The upright beam of a gantry slides through a carriage and carries 100 kg below.

Datum: centre of its lower end; x towards the carriage, z up.
- Face x 60: 23 mm rails at y ±45, M6 every 60 from z 50 to 2,330; end stops at z 27 and 2,360, four M8 on 30 × 32 and one 10 mm dowel each; 12 mm lock pin, y 0, every 60 from z 433 to 2,053.
- Face y −80: 24 mm square rack, x 20 to 44, z 335 to 2,335, M6 every 125 and one 6 mm dowel at z 1,335; M5 pairs for switch cams at z 377, 542 and 2,035.
- Face y 80: M5 for cable parts at z 165, 550, 1,150 and 1,316.
- Ends: M10 below, M8 above, at x ±49, y ±69; 6 mm dowels below.

Crash: 2.5 kN sideways, 1.84 m below the guides. Sixty a year.

Whatever this beam weighs, the lifting motor carries too. In 6063 aluminium it weighs about 36 kg; the same section in steel would be 105 kg. Sixty a year need over 140 m of profile, enough to justify a die.

The die puts metal where threads need it. The rail side is 13 mm thick, twice an M6's diameter, and the other walls are 7 mm. A 22 mm boss in each corner takes the end screws. A 16 mm rib outside carries the rack's screws from the side.

A 4 mm shoulder locates one rail, with a groove at its foot so that the rail's edge seats fully. Rail and rack seats have stock and are ground, because the 2,385 mm length is too long for the mill.

In a crash, 2.5 kN × 1.84 m gives about 35 MPa, with its own mass and the holes counted. The 28 lock holes are 13 mm, so a 12 mm pin drops in easily.

The part in CadQuery (millimetres):

```python
"""Ram."""

import math
import cadquery as cq

PX = (1, 0, 0)
PY = (0, 1, 0)
NY = (0, -1, 0)
PZ = (0, 0, 1)
NZ = (0, 0, -1)
CLEAR = {4: 4.5, 5: 5.5, 6: 6.6, 8: 9, 10: 11, 12: 13.5, 16: 17.5, 20: 22}  # ISO 273, medium
COUNTERBORE = {5: 10, 6: 11, 8: 14, 10: 18, 12: 20}
SINK = 2.24  # ISO 10642: head diameter over thread diameter
LEAD_IN = 0.5
PIN_PRESS = 0.02
EDGE_BREAK = 0.5  # chamfer on cut edges that a hand or a cable meets


class Holes:
    def __init__(self, points, out, d, depth, counterbore=None, countersink=None):
        self.points = points
        self.out = out
        self.d = d
        self.depth = depth
        self.counterbore = counterbore
        self.countersink = countersink


def clear(points, out, screw, depth, sunk=0):
    return Holes(points, out, CLEAR[screw], depth, counterbore=(COUNTERBORE[screw], sunk) if sunk else None)


def countersunk(points, out, screw, depth):
    return Holes(points, out, CLEAR[screw], depth, countersink=SINK * screw)


def tapped(points, out, screw, depth):
    return Holes(points, out, screw, depth)


def reamed(points, out, d, depth):
    return Holes(points, out, d, depth, countersink=d + 2 * LEAD_IN)


def row(count, pitch, middle=0):
    return [middle + (k - (count - 1) / 2) * pitch for k in range(count)]


def grid(xs, ys, zs):
    return [(x, y, z) for x in xs for y in ys for z in zs]


def both(half, middle=0):
    return [middle - half, middle + half]


GUIDE_25 = {"w": 23, "pitch": 60, "height": 40}
Z_RAIL_HOLES = 39
PAD_T = 20
RAIL_SHOULDER = 4
SHOULDER_W = 8
RACK = 24
RACK_L = 2000
RACK_HOLE_Z, RACK_HOLE_PITCH, RACK_PIN = 8, 125, 6
SHOULDER_Z = 30
PINION_HUB_L = 25
PINION_FACE = 26
RACK_PLANE = SHOULDER_Z + PINION_HUB_L + PINION_FACE / 2
BUFFER_L = 55
OVERTRAVEL = {"X": 55, "Y": 25, "Z": 25}  # from limit switch to buffer
STOP_PIN = 10


def rack_holes(length):
    """Sunk screws, with play for setting a joint by a gauge rack, and one pin hole at the middle."""
    return [Holes(grid(row(length // RACK_HOLE_PITCH, RACK_HOLE_PITCH, length / 2), [RACK / 2], [RACK_HOLE_Z]), PY, 7, RACK, counterbore=(COUNTERBORE[6], 7)),
            reamed([(length / 2, RACK / 2, RACK_HOLE_Z)], PY, RACK_PIN - PIN_PRESS, RACK)]


BRIDGE_X = -170
BRIDGE_W = 200
BRIDGE_FRONT, BRIDGE_BACK = both(BRIDGE_W / 2, BRIDGE_X)
Y_SEAT_X = BRIDGE_FRONT - PAD_T
CARRIAGE_T = 25
CARRIAGE_BACK = Y_SEAT_X - GUIDE_25["height"]
CARRIAGE_FRONT = CARRIAGE_BACK - CARRIAGE_T
RAM_D, RAM_W, RAM_L, RAM_Z, RAM_R = 120, 160, 2385, 880, 3
RAM_WALL, RAM_BACK_WALL, RAM_BOSS, RAM_RIB, RAM_SIDE_THREAD = 7, 13, 22, 16, 12
RAM_X = CARRIAGE_FRONT - GUIDE_25["height"] - RAM_D / 2
Z_RAIL_Y, Z_RAIL_MIDDLE, Z_RACK_START = 45, 1190, 335  # their seats are ground, the ram being too long for the mill
Z_RACK_X = CARRIAGE_FRONT - RACK_PLANE - RAM_X
RIB_X = Z_RACK_X - RACK / 2
Z_DATUM, RELIEF = Z_RAIL_Y + GUIDE_25["w"] / 2, (1, 2)  # the far rail lies against a shoulder with a groove at its foot, and the near one is set from it
CATCH_L = 75
CATCH_H = 50
CATCH_Z = (27, RAM_L - 25)
CATCH_HOLES = clear(grid(both(15), both(16), [CATCH_L]), PZ, 8, CATCH_L, sunk=27)
RAM_CORNERS = [(x, y) for x in both((RAM_D - RAM_BOSS) / 2) for y in both((RAM_W - RAM_BOSS) / 2)]
RAM_PIN = 6
RAM_PIN_SPOTS = [((RAM_D - RAM_BACK_WALL) / 2, y) for y in both(25)]
CARRIAGE_LOW = 2130
CARRIAGE_HIGH = 2675
LOCK_Z = 2453
LOCK_HOLE = 13
LOCK_HOLE_PITCH = 60
CHAINS = {"Z": {"pitch": 91, "h": 45, "fixed": 4, "moving": 8}}
END_RISE = 1.5
END_SCREW_X = 46
END_SCREW_Y = 12
Z_CHAIN_X = -460
Z_CHAIN_Y = 114
Z_CHAIN_START = 2606
Z_CHAIN_END = Z_CHAIN_START + (CHAINS["Z"]["fixed"] - CHAINS["Z"]["moving"]) * CHAINS["Z"]["pitch"]
DUCT_D = 40
STRAP_T = 2
STRAP_Z = (1430, 2030)
STRAP_HALF = DUCT_D / 2 + 3
STRAP_HOLES = clear(grid([0], both(STRAP_HALF + 16), [STRAP_T]), PZ, 5, STRAP_T)
OUTLET_Z = 1045
OUTLET_SCREW_X = 17
CLIP_T = 3
Z_END_ANGLE_HOLES = [clear(grid(both(7), [20], [CLIP_T]), PZ, 5, CLIP_T), clear(grid([0], [CLIP_T], both(END_SCREW_Y, Z_CHAIN_Y - RAM_W / 2)), PY, 6, CLIP_T)]
TRACK = 20
CAM_L = 80
CAM_T = 8
HOME = 150
CAM_HOLES = countersunk(grid(both(18), [0], [CAM_T]), PZ, 5, CAM_T)
Z_TRACKS = row(3, TRACK, -28)
Z_SWITCH_Z = 2415
Z_RANGE = [CARRIAGE_HIGH + BUFFER_L - RAM_Z - CATCH_Z[1] + CATCH_H / 2, CARRIAGE_LOW - BUFFER_L - RAM_Z - CATCH_Z[0] - CATCH_H / 2]


def cam_middles(travel, lead, home_high=False):
    """Where along an axis its three cams lie under their switches."""
    return [travel[0] + lead - CAM_L / 2, travel[1] - HOME if home_high else travel[0] + HOME, travel[1] - lead + CAM_L / 2]


Z_CAMS = [(Z_SWITCH_Z - RAM_Z - q, x) for q, x in zip(cam_middles(Z_RANGE, OVERTRAVEL["Z"], home_high=True), Z_TRACKS)]  # Z homes first, and upward
CAM_SCREWS = [x for x, _, _ in CAM_HOLES.points]
DUCT_X = Z_CHAIN_X - RAM_X
Z_END_ANGLE_X = DUCT_X + CHAINS["Z"]["h"] / 2 + END_RISE
Z_RACK_SCREWS, Z_RACK_PIN = (grid([RIB_X], [-RAM_W / 2 - RACK_HOLE_Z], [Z_RACK_START + x for x, _, _ in holes.points]) for holes in rack_holes(RACK_L))
CATCH_SEATS = reamed(grid([RAM_D / 2], [0], CATCH_Z), PX, STOP_PIN - PIN_PRESS, RAM_BACK_WALL)
LOCK_STEPS = range(math.ceil(Z_RANGE[0] / LOCK_HOLE_PITCH), math.floor(Z_RANGE[1] / LOCK_HOLE_PITCH) + 1)
RAM_HOLES = [
    tapped(grid([RAM_D / 2], both(Z_RAIL_Y), row(Z_RAIL_HOLES, GUIDE_25["pitch"], Z_RAIL_MIDDLE)), PX, 6, RAM_BACK_WALL),
    tapped([(RAM_D / 2, y, z + x) for z in CATCH_Z for x, y, _ in CATCH_HOLES.points], PX, 8, RAM_BACK_WALL), CATCH_SEATS,
    Holes([(RAM_D / 2, 0, LOCK_Z - RAM_Z - k * LOCK_HOLE_PITCH) for k in LOCK_STEPS], PX, LOCK_HOLE, RAM_BACK_WALL),
    tapped(Z_RACK_SCREWS, PX, 6, RAM_RIB), Holes(Z_RACK_PIN, PX, RACK_PIN, RAM_RIB),
    tapped([(x, -RAM_W / 2, z + dz) for z, x in Z_CAMS for dz in CAM_SCREWS], NY, 5, RAM_SIDE_THREAD),
    tapped([(DUCT_X + y, RAM_W / 2, z - RAM_Z) for z in STRAP_Z for _, y, _ in STRAP_HOLES.points]
           + [(Z_END_ANGLE_X + y, RAM_W / 2, Z_CHAIN_END - END_SCREW_X + x - RAM_Z) for x, y, _ in Z_END_ANGLE_HOLES[0].points]
           + [(x, RAM_W / 2, OUTLET_Z - RAM_Z) for x in both(OUTLET_SCREW_X, DUCT_X)], PY, 5, RAM_SIDE_THREAD),
    tapped([(x, y, 0) for x, y in RAM_CORNERS], NZ, 10, 29), tapped([(x, y, RAM_L) for x, y in RAM_CORNERS], PZ, 8, 18),
    reamed([(x, y, 0) for x, y in RAM_PIN_SPOTS], NZ, RAM_PIN - PIN_PRESS, 13)]


def drill(body, *sets):
    for holes in sets:
        inward = cq.Vector(*holes.out) * -1
        spots = [cq.Vector(*point) for point in holes.points]
        body = body.cut(cq.Compound.makeCompound([cq.Solid.makeCylinder(holes.d / 2, holes.depth, spot, inward) for spot in spots]))
        if holes.counterbore:
            d, depth = holes.counterbore
            body = body.cut(cq.Compound.makeCompound([cq.Solid.makeCylinder(d / 2, depth, spot, inward) for spot in spots]))
        if holes.countersink:
            depth = (holes.countersink - holes.d) / 2
            body = body.cut(cq.Compound.makeCompound([cq.Solid.makeCone(holes.countersink / 2, holes.d / 2, depth, spot, inward) for spot in spots]))
    return body


def ram_extrusion():
    """The extrusion: a thick back with a shoulder for the rails, a boss in each corner, and a rib for the rack."""
    rib = cq.Workplane("XY").moveTo(RIB_X - RAM_RIB / 2, -(RAM_W + RAM_RIB) / 2).rect(RAM_RIB, RAM_RIB).extrude(RAM_L)
    shoulder = (
        cq.Workplane("XY")
        .moveTo((RAM_D + RAIL_SHOULDER) / 2, Z_DATUM + SHOULDER_W / 2)
        .rect(RAIL_SHOULDER, SHOULDER_W)
        .extrude(RAM_L)
    )
    relief = cq.Workplane("XY").moveTo((RAM_D - RELIEF[0]) / 2, Z_DATUM - RELIEF[1] / 2).rect(*RELIEF).extrude(RAM_L)
    bosses = cq.Workplane("XY").pushPoints(RAM_CORNERS).rect(RAM_BOSS, RAM_BOSS).extrude(RAM_L)
    hollow = (
        cq.Workplane("XY")
        .moveTo((RAM_WALL - RAM_BACK_WALL) / 2, 0)
        .rect(RAM_D - RAM_WALL - RAM_BACK_WALL, RAM_W - 2 * RAM_WALL)
        .extrude(RAM_L)
        .cut(bosses)
        .edges("|Z")
        .fillet(RAM_R)
    )
    return (
        cq.Workplane("XY")
        .rect(RAM_D, RAM_W)
        .extrude(RAM_L)
        .edges("|Z")
        .fillet(RAM_R)
        .union(rib)
        .union(shoulder)
        .cut(relief)
        .faces("|Z")
        .edges()
        .chamfer(EDGE_BREAK)
        .cut(hollow)
    )


ram = drill(ram_extrusion(), *RAM_HOLES)

result = ram
```
